Under the middle of a toddlers' table runs a rail that stops the two end frames from folding over when the table is pushed lengthwise. Take as datum the middle of the top's underside, 312 mm above the floor. The top has two pockets there, 70.2 × 18.4 mm and 9.5 mm deep, centred 164 mm either side. The frames' inner faces are 289 mm either side; each has an upright groove 18.4 mm wide and 9.5 mm deep, which ends 51 mm below the datum. A 4 mm wood screw comes through each groove floor 25 mm below the datum, reaches 41.7 mm in and pulls with up to 400 N. Each pocket's end may push with 600 N. Children's legs need 220 mm above the floor. The rail lives indoors, and 300 are needed a year.

Birch plywood 18 mm thick suits the grooves and pockets and holds a screw in its edge. One routed outline from a strip gives nearly the whole shape.

Two tabs, 70 mm long and 9 mm high, lock the rail to the top. Round reliefs at their roots keep the ends flat, and a 1 mm chamfer leads them in. That leaves 8 × 18 mm to bear, so 600 N gives 4 MPa.

Each end is a 51 mm tongue that rests on the groove's blind end. The rail itself is 57 mm deep, so a shoulder covers that end. The shoulder stays 0.4 mm clear of the frame, which lets the tongue seat first.

A push bends the rail most near its ends and least in the middle, so its lower edge arches up to leave 31 mm there. The lowest point is 255 mm above the floor. That edge is rounded to 2 mm for children's legs. Pilots 42 mm deep are drilled in a jig.

The model, in OpenSCAD:

```openscad
// Stretcher. Origin in the middle of the edge that carries the top, y up, faces at z = 0 and z = PLY.

$fn = 96;

SIDES = [-1, 1];
TABLE_L = 614;
PLY = 18;  // set to each batch of sheets as measured; the grooves follow
FIT = 0.4;  // play across grooves and pockets and at the shoulders, with room for the varnish
EDGE_R = 2;  // eased edges
WEB = 8.5;  // behind the grooves in any batch, so that the screws always go in as far
GROOVE_DEPTH = PLY - WEB;
RELIEF_D = 5;  // drilled out of the inside corners that take a square edge
RELIEF_OFF = RELIEF_D / 2 / sqrt(2);
TOP_L = TABLE_L - 2 * WEB;
RAIL_DEPTH = 57;
TONGUE_H = 51;
ARCH_SPAN = 405;
ARCH_RISE = 26;
ARCH_R = (pow(ARCH_SPAN / 2, 2) + pow(ARCH_RISE, 2)) / (2 * ARCH_RISE);
ARCH_SWEEP = 40;  // runs out below the rail at both ends
TAB_L = 70;
TAB_H = GROOVE_DEPTH - 0.5;
TAB_PITCH = 328;
TAB_CHAMFER = 1;
TAB_RELIEF_R = 3.5;  // routed beside the ends of tabs and pockets, which stay flat to their corners
PILOT_D = 3;
PILOT_DEPTH = 42;  // past the screw's point, so that the plies don't split
RAIL_SCREW_DROP = 25;
TABS = [for (side = SIDES) [side * TAB_PITCH / 2, 0]];
SHOULDER_X = TOP_L / 2 - GROOVE_DEPTH - FIT;
NOTCH_RELIEFS = [for (side = SIDES) [side * (SHOULDER_X + RELIEF_OFF), -TONGUE_H - RELIEF_OFF]];
eps = 0.01;

module tab() {
    polygon([
        [-TAB_L / 2, -eps],
        [-TAB_L / 2, TAB_H - TAB_CHAMFER],
        [-TAB_L / 2 + TAB_CHAMFER, TAB_H],
        [TAB_L / 2 - TAB_CHAMFER, TAB_H],
        [TAB_L / 2, TAB_H - TAB_CHAMFER],
        [TAB_L / 2, -eps],
    ]);
}

// A rail with two tabs above and a tongue at each end.
module stretcher_outline() {
    difference() {
        union() {
            translate([-TOP_L / 2, -TONGUE_H]) square([TOP_L, TONGUE_H]);
            translate([-SHOULDER_X, -RAIL_DEPTH]) square([2 * SHOULDER_X, RAIL_DEPTH]);
            for (p = TABS) translate(p) tab();
        }
        for (p = TABS, side = SIDES)
            translate(p + [side * (TAB_L / 2 + TAB_RELIEF_R), 0]) circle(TAB_RELIEF_R);
        for (p = NOTCH_RELIEFS) translate(p) circle(d = RELIEF_D);
    }
}

// Section of the waste at one eased edge, with the corner at the origin
module edge_waste() {
    difference() {
        translate([-eps, -eps]) square(EDGE_R + eps);
        translate([EDGE_R, EDGE_R]) circle(EDGE_R, $fn = 96);
    }
}

// The same at both faces of the sheet
module edge_wastes() {
    edge_waste();
    translate([0, PLY]) mirror([0, 1]) edge_waste();
}

// The arch with its eased edges
module arch() {
    translate([0, ARCH_RISE - RAIL_DEPTH - ARCH_R, 0])
        rotate([0, 0, 90 - ARCH_SWEEP / 2])
            rotate_extrude(angle = ARCH_SWEEP, $fn = 1440) {
                translate([ARCH_R - 2 * ARCH_RISE, -eps]) square([2 * ARCH_RISE, PLY + 2 * eps]);
                translate([ARCH_R, 0]) edge_wastes();
            }
}

module stretcher() {
    difference() {
        linear_extrude(PLY) stretcher_outline();

        arch();

        // Eased edges of the feet beside the arch
        translate([-SHOULDER_X - eps, -RAIL_DEPTH, 0])
            rotate([90, 0, 90])
                linear_extrude(2 * (SHOULDER_X + eps)) edge_wastes();

        // Pilot holes in the tongues
        for (side = SIDES)
            translate([side * (TOP_L / 2 + eps), -RAIL_SCREW_DROP, PLY / 2])
                rotate([0, -side * 90, 0])
                    cylinder(d = PILOT_D, h = PILOT_DEPTH + eps);
    }
}

stretcher();
```
